Where a model boat's aerial wire leaves the deck, something has to keep water out and stop the wire from chafing.
- The wire is 1.0 mm across its insulation, and is threaded through by hand.
- The deck has a 3.0 mm round hole with a flat top face 5.4 mm across. The plastic round the hole is about 3 mm thick, and its underside slopes a little.
- It is pushed in from above, without glue or tools, and must stay when the wire is tugged. A knot below takes the pull itself.
- Sun, spray and pond water. 60,000 a year.

EPDM rubber suits sun and water, and is soft enough to be its own fastener. The neck is 3.4 mm across in a 3.0 mm hole, with a bore equal to the wire. Pushed home, its 1.2 mm wall is squeezed to 1.0 mm, by 17 per cent, so one squeeze seals both the hole and the wire.

Below the neck a bead 4 mm across catches under the deck. It tapers to 2.6 mm at its end, so it starts into the hole by hand. The neck is 3.5 mm long, which lets the bead open out below the thicker side of the sloping underside. A head 4.6 mm across and 1 mm high, rounded at the top, covers the hole and stays inside the flat face. The piece is pressed in a mould parted under the head.

CAD program (CadQuery, mm):

```python
"""Aerial bung."""

import cadquery as cq

AERIAL_D = 1
BUNG_HEAD_D, BUNG_HEAD_H = 4.6, 1
BUNG_HOLE, BUNG_D, BUNG_L, BEAD_D, BEAD_L = 3, 3.4, 3.5, 4, 2  # the hole squeezes the bung onto the wire

bead = cq.Workplane(
    obj=cq.Solid.makeCone(
        BUNG_HOLE / 2 - 0.2, BEAD_D / 2, BEAD_L, pnt=cq.Vector(0, 0, -BUNG_L - BEAD_L)
    )
)

bung = (
    cq.Workplane("XY")
    .circle(BUNG_HEAD_D / 2)
    .extrude(BUNG_HEAD_H)
    .faces(">Z")
    .edges()
    .fillet(0.5)
    .union(cq.Workplane("XY").circle(BUNG_D / 2).extrude(-BUNG_L))
    .union(bead)
    .faces(">Z")
    .workplane(origin=(0, 0, 0))
    .hole(AERIAL_D)
)

result = bung
```
